In the nose of a drone, a flight camera 19 to 20 mm wide hangs between two side pieces; this is the left one. The origin is midway between the two nose pillars, on the lower deck's top face, with x to the left and the lens looking toward −y. Its pillar, 3.5 mm thick and 20 mm tall, stands at (12.2, 0). The 2 mm lower deck runs along its foot, and an M2 screw comes up through that deck at (12.6, −15.6). The upper deck spans z 20 to 22. An action camera's base is screwed onto it and also rests on this piece's top, which must be level at z 25 from y −15.4 to −6.9 and then slope down to z 22 at y −3.2. The flight camera is held by M2 side screws, must tilt from 0 to 45 degrees, and should be protected when the craft noses in. A propeller disc passes 19.7 mm from the centre line. Its screws must be reachable from outside. Build 2,000 a year.

This wall has to give in a crash and still grip, so it is moulded in TPU. It lies on its side in the mould, and one slide forms the upright bores.

A sleeve 5.8 mm across fits over the pillar. Its bore narrows from about 3.65 mm at the foot to 3.3 mm at the top, so it starts easily and grips with its upper half. A groove with 0.3 mm play takes the lower deck's edge, and a seat 3.2 mm wide takes a heat-set M2 insert, 4 mm long, for the screw from below. The wall above the deck is only 3.2 mm high there, so all but the rear edge of the insert stands 0.8 mm out into the opening round the tab.

The camera hangs on a tab 2.3 mm thick whose inner face is 10 mm from the centre line; on a 19 mm camera it flexes in by 0.5 mm. It has two 2 mm holes, 2.7 mm apart, and an arc slot spanning 45 degrees. The wall round the tab is open, so a key reaches the side screws. Its widest point is about 16.4 mm out, 3 mm short of the propeller.

The part in build123d (millimetres):

```python
"""Left cheek."""

import math
from build123d import *

PLATE_T = 2
POST_L = 20
M2 = 2
LEAD = 0.3  # chamfer at the mouth of a hole that is threaded over a screw or pillar
PLAY = 0.3  # a side, where a fitting stands clear
GRIP = 0.1  # a side, by which a fitting is drawn into what it grips
SLIGHT_DRAFT = 0.5


def slope(degrees):
    return math.tan(math.radians(degrees))


def both_sides(half):
    """A +x half that runs from front to rear, and its mirror image."""
    return half + [(-x, y, r) for x, y, r in reversed(half) if x]


NOSE_PILLAR = (12.2, -40)
CHEEK_BOLT = (12.6, -55.6)
WAIST = [(21.6, -23.8, 3.4), (13.2, -1, 46), (22.2, 23.4, 3.4)]
NOSE = [(0, -72.7, 1.5), (8.1, -66.1, 2), (9.5, -59.6, 1.2), (14.8, -58.2, 2.2), (14.8, -53.2, 2.2), (9, -50.6, 1.5), (9, -43.6, 1.5), (14.9, -42.7, 1.5), (14.9, -38, 3), (11.4, -28.4, 2.8), (16, -26.2, 4)]  # ears inside the cheeks
DECK_FLANK = [(11, 43.5, 10), (11, 56.5, 8), (20.4, 65.5, 3.4)]
REAR_DECK = [(17.2, 28.4, 3), (19.2, 36, 4), *DECK_FLANK, (15.6, 69.6, 3), (12, 69.8, 1.3), (13.2, 77.2, 2.5), (8.7, 78.6, 2.3), (7.2, 73.4, 2), (0, 69.3, 1.5)]
CENTRE_PLATE = both_sides(NOSE + WAIST + REAR_DECK)
INSERT_L = 4
INSERT_SEAT = 3.2
CAMERA_W = 20  # standard micro FPV camera, 19 to 20 wide, with M2 side screws
CHEEK_TOP, CHEEK_LIP, CHEEK_SKIRT, CHEEK_HEEL = 25, -3.6, -1.4, -2.8
CHEEK_INSIDE = [(CAMERA_W / 2, -1, 0), (CAMERA_W / 2, -22, 8), (8.5, -26.5, 10), (7.9, -32.2, 0)]
CHEEK_OUTSIDE = [(11.5, -32.2, 0), (12.6, -21.8, 9), (17.1, -15.4, 4), (14.5, -10.4, 4), (15, -1, 0)]
CHEEK_BEVEL, CHEEK_NOTCH = 1.8, 4  # underside
CHEEK_SEAT = [(-15.4, CHEEK_TOP, 0), (-6.9, CHEEK_TOP, 0), (-3.2, POST_L + PLATE_T, 0)]
CHEEK_SIDE = [(-32.2, -0.2, 0), (-32.2, 8.2, 8), (-24.6, 22.2, 3), *CHEEK_SEAT, (-3.2, POST_L, 0), (-1, POST_L, 0), (-1, 0, 0), (CHEEK_HEEL, 0, 0), (CHEEK_HEEL, -PLATE_T, 0), (-8, CHEEK_LIP, 0), (-25.4, CHEEK_LIP, 0), (-31, -1.5, 0)]
CHEEK_WINDOW = [(-27.6, 3.2, 0.8), (-14.6, 3.2, 0), (-14.9, 4.3, 0), (-16.9, 6.4, 0), (-14.6, 7.4, 4), (-13, 9.9, 0), (-9, 5.6, 1), (-7.2, 5.6, 0.6), (-7.4, 18.2, 1), (-14, 20.4, 6), (-21, 19, 4), (-27.6, 6.6, 3)]
TAB_T = 2.3
CAMERA_TAB = [(-14.9, 4.3, 0), (-19.6, 9.2, 0), (-19.7, 17.4, 2.4), (-14.2, 18.2, 0.6), (-14.2, 21, 0), (-10, 21, 0), (-11.2, 13.2, 3), (-13.2, 9.6, 0), (-12, 5, 0)]
CAMERA_PIVOT, CAMERA_TILT = (-17.2, 10), 45
CAMERA_STEP, CAMERA_LEAN = 2.7, 25  # a camera 19 high hangs in the second hole or the slot, and tilts from 0 to 45 degrees; the soft tabs close on it
TONGUE = (8, -11.5, 4, 8.7)  # corner and size of the key that fills the notch in the nose
SLEEVE_D, PILLAR_D = 5.8, 3.5  # the sleeves stretch over the pillars' knurls
SLEEVE_BORE = PILLAR_D - 2 * GRIP
UP = (Align.CENTER, Align.CENTER, Align.MIN)
DOWN = (Align.CENTER, Align.CENTER, Align.MAX)


def outline(corners, plane=Plane.XY):
    """A face with straight sides and rounded corners."""
    with BuildSketch(plane) as face:
        with BuildLine():
            FilletPolyline([c[:2] for c in corners], radius=[c[2] for c in corners], close=True)
        make_face()
    return face.sketch


def inset(corners, by):
    """The same outline, that much further in."""
    points = [Vector(c[:2]) for c in corners]
    hand = math.copysign(1, sum(a.cross(b).Z for a, b in zip(points, points[1:] + points[:1])))
    inward = [Vector(0, 0, hand).cross(b - a).normalized() for a, b in zip(points, points[1:] + points[:1])]
    moved = []
    for p, (*_, r), before, after in zip(points, corners, inward[-1:] + inward, inward):
        p += (before + after) * (by / (1 + before.dot(after)))
        moved.append((p.X, p.Y, r and r - math.copysign(by, hand * before.cross(after).Z)))
    return moved


def drafted(corners, plane, height, degrees=SLIGHT_DRAFT):
    """A prism that narrows from its outline on the plane, up or down."""
    with BuildPart() as prism:
        loft([outline(corners, plane), outline(inset(corners, abs(height) * slope(degrees)), plane.offset(height))], ruled=True)
    return prism.part


def sleeve_bore():
    """A sleeve's bore, up from z = 0: it narrows from a lead-in at the foot, and grips the pillar with its upper half."""
    foot = SLEEVE_BORE / 2 + POST_L * slope(SLIGHT_DRAFT)
    with BuildPart() as bore:
        with BuildSketch(Plane.XZ):
            Polygon((0, 0), (foot + LEAD, 0), (foot, LEAD), (SLEEVE_BORE / 2, POST_L), (0, POST_L), align=None)
        revolve(axis=Axis.Z)
    return bore.part


def nose_groove():
    """The room of the centre plate in the cheek."""
    with BuildPart() as groove:
        with BuildSketch(Plane((0, -NOSE_PILLAR[1], 0))):
            add(outline(CENTRE_PLATE))
            offset(amount=PLAY)
        extrude(amount=-PLATE_T - PLAY)
    return groove.part


x, y = NOSE_PILLAR
plan = CHEEK_INSIDE + CHEEK_OUTSIDE
sole = CHEEK_INSIDE + [(u - CHEEK_BEVEL, v, r) for u, v, r in CHEEK_OUTSIDE]
bolt = (CHEEK_BOLT[0], CHEEK_BOLT[1] - y)
inner, outer = min(plan)[0] - PLAY, max(plan)[0]
with BuildPart() as cheek:
    # wall: its plan, cut to its side view
    loft([outline(sole, Plane.XY.offset(CHEEK_LIP)), outline(plan, Plane.XY.offset(CHEEK_SKIRT))], ruled=True)
    extrude(outline(plan, Plane.XY.offset(CHEEK_SKIRT)), 2 * CHEEK_TOP, dir=(0, 0, 1))
    add(drafted(CHEEK_SIDE, Plane.YZ.offset(inner), outer - inner), mode=Mode.INTERSECT)
    add(drafted(CHEEK_WINDOW, Plane.YZ.offset(outer), inner - outer), mode=Mode.SUBTRACT)
    # camera tab with its pivot, second hole and tilt slot
    with BuildSketch(Plane.YZ.offset(CAMERA_W / 2)):
        add(outline(CAMERA_TAB))
        with Locations(CAMERA_PIVOT):
            Circle(M2 / 2, mode=Mode.SUBTRACT)
            with PolarLocations(CAMERA_STEP, 1, 90 - CAMERA_LEAN):
                Circle(M2 / 2, mode=Mode.SUBTRACT)
        SlotArc(Edge.make_circle(2 * CAMERA_STEP, Plane(CAMERA_PIVOT), 90 - CAMERA_TILT, 90), M2, mode=Mode.SUBTRACT)
    extrude(amount=TAB_T)
    # sleeve on the pillar
    with Locations((x, 0)):
        Cylinder(SLEEVE_D / 2, POST_L, align=UP)
        add(sleeve_bore(), mode=Mode.SUBTRACT)
    # key and groove for the edge of the nose
    with Locations((*TONGUE[:2], -PLATE_T)):
        Box(*TONGUE[2:], PLATE_T, align=(Align.MIN,) * 3)
    add(nose_groove(), mode=Mode.SUBTRACT)
    # seat for the insert, and a notch in the lip for its screw
    with Locations(bolt):
        Cylinder(INSERT_SEAT / 2, INSERT_L, align=UP, mode=Mode.SUBTRACT)
    with Locations((*bolt, -PLATE_T)):
        Box(CAMERA_W, CHEEK_NOTCH, PLATE_T, align=DOWN, mode=Mode.SUBTRACT)

result = cheek.part
```
